- Clamps a moulded pair of mains outlets to the inside of a thin steel front wall, and earths both.
- Datum: centre of the pair, wall's inside face, seen from the front (mm).
- Wall screws: 6-32, from outside, at x ±41.65.
- Moulding: 69 long at the wall, 66 long at its rear, which is flat and 21 deep.
- Earth contacts: tails 4.46 wide and 0.91 thick leave the rear at x −28.15 and 10.75, centred at y −3.0, to be soldered.
- Earth wire: an M4 ring terminal, screwed on from behind at the centre. The moulding has a hole there, 6.2 across and 2 deep.
- Live tails pass the rear at y ±8.7; keep 2 mm of air.
- A plug pushes one outlet, at x ±19.5, with 100 N.
- 10,000 a year.

If the part that holds the outlets also earths them, no separate earth bar is needed. A hat-shaped strap does both: it passes behind the moulding, comes forward at both ends and turns out under the wall screws.

It is DC01 steel, 1.52 mm thick and 11 mm wide, from a progressive die and tinned for soldering. That width leaves 3.2 mm of air to the live tails. The legs clear the 69 mm moulding by 0.14 mm at each end.

A plug pushed into one outlet loads the nearer foot with 100 × 54.9 / 70.8 = 78 N. The screw lies 5.5 mm from the leg, so the foot sees 78 × 5.5 / 4.2 = about 100 MPa, well within this steel.

The sheet alone is too thin for threads. Collars add 1.1 mm at the two wall screws and 1.3 mm at the M4 earth screw, whose collar points into the hole in the moulding. Two slots take the earth tails.

The part in OpenSCAD (millimetres):

```openscad
// Duplex strap. Holds the duplex to the wall, and is its earth bar.

$fn = 96;
EPS = 0.01;

BEND_R = 1;
COLLAR_H = 1.1;
EARTH_OFFSET = 11.9;
WELL_DEPTH = 19;
BACK_T = 2;
TAIL_SLOT = 1.2;
TAIL_PLAY = 0.3;
BACK_Z = -WELL_DEPTH - BACK_T;
DUPLEX_PITCH = 38.9;
DUPLEX_SCREWS = 83.3;
DUPLEX_SLOTS = [for (s = [-1, 1]) [s * DUPLEX_PITCH / 2 + 3.2, 0]];
STRAP_T = 1.52;
STRAP_W = 11;
STRAP_SPAN = 70.8;
STRAP_L = 95;
STRAP_COLLAR_H = 1.3;
NO_6 = 3.5;
STRIP = 0.91;
FOLD_R = 2 * STRIP;
EARTH_BOX = [-2.9, 4.05];  // the earth contact is a folded strip: x of its open heel and of the inside of its fold
EARTH_LEAF = [2.55, 2.04, 2.8];
EARTH_TAIL = EARTH_LEAF[0] + STRIP / 2;
EARTH_TAIL_W = 2 * (EARTH_BOX[1] - FOLD_R);
STRAP_SLOTS = [for (p = DUPLEX_SLOTS) [p.x - EARTH_OFFSET, (STRAP_T - TAIL_SLOT) / 2 - EARTH_TAIL]];  // the tail is soldered to the outer side
M4 = 4;

// centres of the bends at the back and at the ears
BACK_BEND = [(STRAP_SPAN - STRAP_T) / 2 - BEND_R, BACK_Z + BEND_R];
EAR_BEND = [(STRAP_SPAN + STRAP_T) / 2 + BEND_R, -STRAP_T - BEND_R];

// Points of an arc about c, from angle a to angle b.
function arc(c, r, a, b, n = $fn / 4) =
    [for (i = [0:n]) let (t = a + (b - a) * i / n) c + r * [cos(t), sin(t)]];

// The ears run past their ends by EPS; the outline trims them.
STRAP_HALF = concat(
    arc(BACK_BEND, BEND_R, -90, 0),
    arc(EAR_BEND, BEND_R + STRAP_T, 180, 90),
    [[STRAP_L / 2 + EPS, 0], [STRAP_L / 2 + EPS, -STRAP_T]],
    arc(EAR_BEND, BEND_R, 90, 180),
    arc(BACK_BEND, BEND_R + STRAP_T, 0, -90)
);
STRAP_SECTION = concat(
    STRAP_HALF,
    [for (i = [len(STRAP_HALF) - 1:-1:0]) [-STRAP_HALF[i].x, STRAP_HALF[i].y]]
);
SCREWS = [[-DUPLEX_SCREWS / 2, 0], [DUPLEX_SCREWS / 2, 0]];

module outline() {
    offset(r = STRAP_T / 2)
        square([STRAP_L - STRAP_T, STRAP_W - STRAP_T], center = true);
}

module bent_strip() {
    intersection() {
        rotate([90, 0, 0])
            linear_extrude(STRAP_W + 2 * EPS, center = true)
                polygon(STRAP_SECTION);
        translate([0, 0, BACK_Z - STRAP_T - EPS])
            linear_extrude(STRAP_T - BACK_Z + 2 * EPS)
                outline();
    }
}

module strap() {
    difference() {
        union() {
            bent_strip();
            for (p = SCREWS)
                translate([p.x, p.y, -STRAP_T - COLLAR_H])
                    cylinder(d = NO_6 + STRAP_T, h = COLLAR_H + EPS);
            translate([0, 0, BACK_Z - EPS])
                cylinder(d = M4 + STRAP_T, h = STRAP_COLLAR_H + EPS);
        }

        for (p = SCREWS)
            translate([p.x, p.y, -STRAP_T - COLLAR_H - EPS])
                cylinder(d = NO_6, h = STRAP_T + COLLAR_H + 2 * EPS);

        translate([0, 0, BACK_Z - STRAP_T - EPS])
            cylinder(d = M4, h = STRAP_T + STRAP_COLLAR_H + 2 * EPS);

        for (p = STRAP_SLOTS)
            translate([p.x, p.y, BACK_Z - STRAP_T / 2])
                cube([EARTH_TAIL_W + TAIL_PLAY, STRAP_T, STRAP_T + 2 * EPS], center = true);
    }
}

strap();
```
